Heights count from the output face of a robot's base reducer, z = 0, up positive. Your part joins that output to the turning shoulder.

- Reducer: Ø85 flange, sixteen M4 threads on a 77 mm circle, and a Ø60 boss that stands 6.5 mm up.
- Fixed ring below: Ø160, top at z −4.
- Shoulder: flat underside at z 10 with a Ø60 hole and matching screw holes. The screws pass through your part at 3 N m each.
- End stop: a loose dog at radius 55 mm, 7.6 mm wide, 16° between the centres of its round ends, reaching up to z 0.1. It moves ±87° in the ring; the shoulder must stop at ±245°.
- A zeroing gauge with an M5 thread and a 9.5 mm nose enters from the side at z 3.5.
- Angles, seen from above with the shoulder at its zero: the first screw lies 11.25° from the shoulder's forward direction, the gauge hole 52° anticlockwise from it, and the middle of the dog's travel opposite the gauge hole.

Peak load is 120 N m about the axis and 230 N m of tilt. A cable bundle 20 mm across passes up the middle. 300 a year.

Everything here but the stop and the gauge hole is round about one axis, so I turn it from 6061-T6 and drill it. A Ø85 recess 3 mm deep centres it on the reducer, a second recess clears the boss, and a 3 mm spigot centres the shoulder. The body is Ø125, and its underside at z −3 runs 1 mm above the ring.

Sixteen M4 screws at 3 N m clamp with about 3.75 kN each. Friction holds 16 × 3.75 × 0.15 × 38.5 mm = 346 N m, well over 120.

The dog supplies 87° of the 245°, so the slot must give 158° each way: an arc of 332° between end centres, 8 mm wide and 3.5 mm deep. At peak torque the dog pushes with 120 / 0.055 = 2.2 kN on 7.6 × 3.1 mm, or 93 MPa. The gauge hole sits in the solid piece between the slot's ends. The bore is 52 mm.

The part in OpenSCAD (millimetres):

```openscad
// Turntable. +x points to the gauge hole, 52 degrees anticlockwise from the shoulder's forward direction.

$fn = 192;
eps = 0.01;

J1_RANGE = [-240, 240];
LEAD_IN = 0.4;
SLIP = 0.03;

// M5 set screw and M4 output screws
PITCH_M5 = 0.8;
TAP_DRILL_M5 = 4.2;
CLEAR_M4 = 4.5;
COUNTERBORE_M5 = 9.5;

// HAT_25
HAT_SPLINE = 85;
HAT_DEPTH = 20;
HAT_OUT_CIRCLE = 77;
HAT_BOSS = 60;
OUTPUT_SCREWS = 16;
BOSS_ROOM = 1;

RING_TOP = 186;
SHOULDER_FLOOR = 200;
CABLE_HOLE = 60;

J1_SEAT = 170;
J1_FACE = J1_SEAT + HAT_DEPTH;
TABLE = 125;
TABLE_GAP = 1;
TABLE_LOW = RING_TOP + TABLE_GAP - J1_FACE;
TABLE_HIGH = SHOULDER_FLOOR - J1_FACE;
TABLE_RECESS = 7;
TURNTABLE = [
    [HAT_BOSS + BOSS_ROOM, 0, LEAD_IN],
    [HAT_SPLINE, 0],
    [HAT_SPLINE, TABLE_LOW, LEAD_IN],
    [TABLE, TABLE_LOW, 0.5],
    [TABLE, TABLE_HIGH, 0.5],
    [CABLE_HOLE - SLIP, TABLE_HIGH],
    [CABLE_HOLE - SLIP, TABLE_HIGH + 3, LEAD_IN],
    [52, TABLE_HIGH + 3, 1],
    [52, TABLE_RECESS],
    [HAT_BOSS + BOSS_ROOM, TABLE_RECESS]
];
TABLE_PLUG = 3.5;  // height of the set screw
PLUG_SINK = 5.5;
TABLE_TURN = 52;
DOG_RADIUS = 55;
DOG_SPAN = 16;
DOG_SLOT = 8;
DOG_DEEP = 3.5;
J1_STOP = J1_RANGE[1] + 5;
DOG_TRAVEL = 87;

function toward(p, q, distance) = p + (q - p) / norm(q - p) * distance;

function polar(r, a) = r * [cos(a), sin(a)];

// A profile's [diameter, z] points, as [radius, z]; a third value chamfers that corner.
function chamfered(profile) =
    let (n = len(profile), corners = [for (q = profile) [q[0] / 2, q[1]]])
    [for (i = [0 : n - 1])
        each len(profile[i]) > 2
            ? [for (j = [i + n - 1, i + 1]) toward(corners[i], corners[j % n], profile[i][2])]
            : [corners[i]]];

// Revolves a profile about z.
module lathe(profile) {
    rotate_extrude() polygon(chamfered(profile));
}

module bore(d, depth) {
    translate([0, 0, -depth]) cylinder(d = d, h = depth + eps);
}

// A blind threaded hole, drilled three pitches deeper.
module tap(size, depth, drill, pitch) {
    bore(size, depth);
    bore(drill, depth + 3 * pitch);
}

module output_holes() {
    for (k = [0 : OUTPUT_SCREWS - 1])
        rotate(180 / OUTPUT_SCREWS + 360 * k / OUTPUT_SCREWS)
            translate([HAT_OUT_CIRCLE / 2, 0, 0])
                bore(CLEAR_M4, TABLE_HIGH + eps);
}

// A radial set screw's mouth on a diameter, toward +x.
module grub_place(d, z) {
    translate([d / 2, 0, z]) rotate([0, 90, 0]) children();
}

// A slot along the dog's circle, with round ends.
module arc_slot(middle, span, width) {
    first = middle - span / 2;
    last = middle + span / 2;
    steps = ceil(span / 2);
    cap_steps = 24;
    polygon(concat(
        [for (i = [0 : steps]) polar(DOG_RADIUS + width / 2, first + span * i / steps)],
        [for (i = [1 : cap_steps - 1])
            polar(DOG_RADIUS, last) + polar(width / 2, last + 180 * i / cap_steps)],
        [for (i = [0 : steps]) polar(DOG_RADIUS - width / 2, last - span * i / steps)],
        [for (i = [1 : cap_steps - 1])
            polar(DOG_RADIUS, first) + polar(width / 2, first + 180 + 180 * i / cap_steps)]
    ));
}

difference() {
    lathe(TURNTABLE);

    translate([0, 0, TABLE_HIGH]) rotate(-TABLE_TURN) output_holes();

    grub_place(TABLE, TABLE_PLUG) {
        bore(COUNTERBORE_M5, PLUG_SINK);
        translate([0, 0, -PLUG_SINK]) tap(5, 9.5, TAP_DRILL_M5, PITCH_M5);
    }

    translate([0, 0, TABLE_LOW - eps])
        linear_extrude(DOG_DEEP + eps)
            arc_slot(180, DOG_SPAN + 2 * (J1_STOP - DOG_TRAVEL), DOG_SLOT);
}
```
